- Holds a 3.2 kg open-frame monitor behind the front panel of a machine.
- The monitor has a VESA 100 mount: four M4 threads on a 100 mm square. Its back is level with the rear faces of two horizontal rails, and its case is 38 mm deep.
- The rails are 40 mm high. Their centre lines lie 180 mm above and below the datum, the panel's middle. Slots along those lines take M5 nuts at any point.
- The screen's centre is 6 mm above the datum.
- Nothing may stand above the upper rail or below the lower one.
- The monitor must come out rearward for service.
- Indoor use; made 200 times a year.

The monitor's back and both rails lie in one plane, so a flat plate across all three does the job without a bend. It is cut by laser from 1.9 mm DC01 and powder coated.

At 140 mm wide it leaves almost 18 mm of steel beside the VESA holes. At 388 mm high it ends 6 mm inside the rails' outer edges. Four 5.5 mm holes on the rails' centre lines, 100 mm apart across, meet the sliding nuts. Four 4.5 mm holes on the 100 mm square sit 6 mm above the middle and so centre the screen.

The monitor's weight acts at most 38 mm in front of the plate: 31 N x 38 mm = 1,180 N mm. Across a row of VESA holes the section modulus is 131 x 1.9² / 6 = 79 mm3, so the stress is 15 MPa. Taking out four rail screws frees plate and monitor together.

The model, in CadQuery:

```python
"""Monitor plate, laid flat: the panel's middle is x = y = 0, and +y is up in the machine. The heights below are from the floor."""

import cadquery as cq

SIDES = (-1, 1)
SHEET = 1.9
CLEAR = {3: 3.4, 4: 4.5, 5: 5.5, 6: 6.6, 8: 9}
PROFILE = 40
HOOD_TOP = 1660
HEADER_RAIL_Z = 1280
TOP_RAIL_Z = HOOD_TOP - PROFILE / 2
SCREEN_Z = 1466
HEADER_Z = (HEADER_RAIL_Z + TOP_RAIL_Z) / 2
HEADER_H = TOP_RAIL_Z - HEADER_RAIL_Z - PROFILE
VESA, MONITOR_PLATE_W = 100, 140


def grid(a, b, at=(0, 0)):
    """The four corners of a rectangle a x b."""
    return [(at[0] + i * a / 2, at[1] + j * b / 2) for i in SIDES for j in SIDES]


plate = (
    cq.Workplane("XY")
    .box(MONITOR_PLATE_W, HEADER_H + 2 * 34, SHEET, centered=(True, True, False))
    .edges("|Z")
    .fillet(5)
    .faces(">Z")
    .workplane(origin=(0, 0, 0))
    .pushPoints(grid(VESA, TOP_RAIL_Z - HEADER_RAIL_Z))
    .hole(CLEAR[5])
    .pushPoints(grid(VESA, VESA, (0, SCREEN_Z - HEADER_Z)))  # VESA 100
    .hole(CLEAR[4])
)

result = plate
```
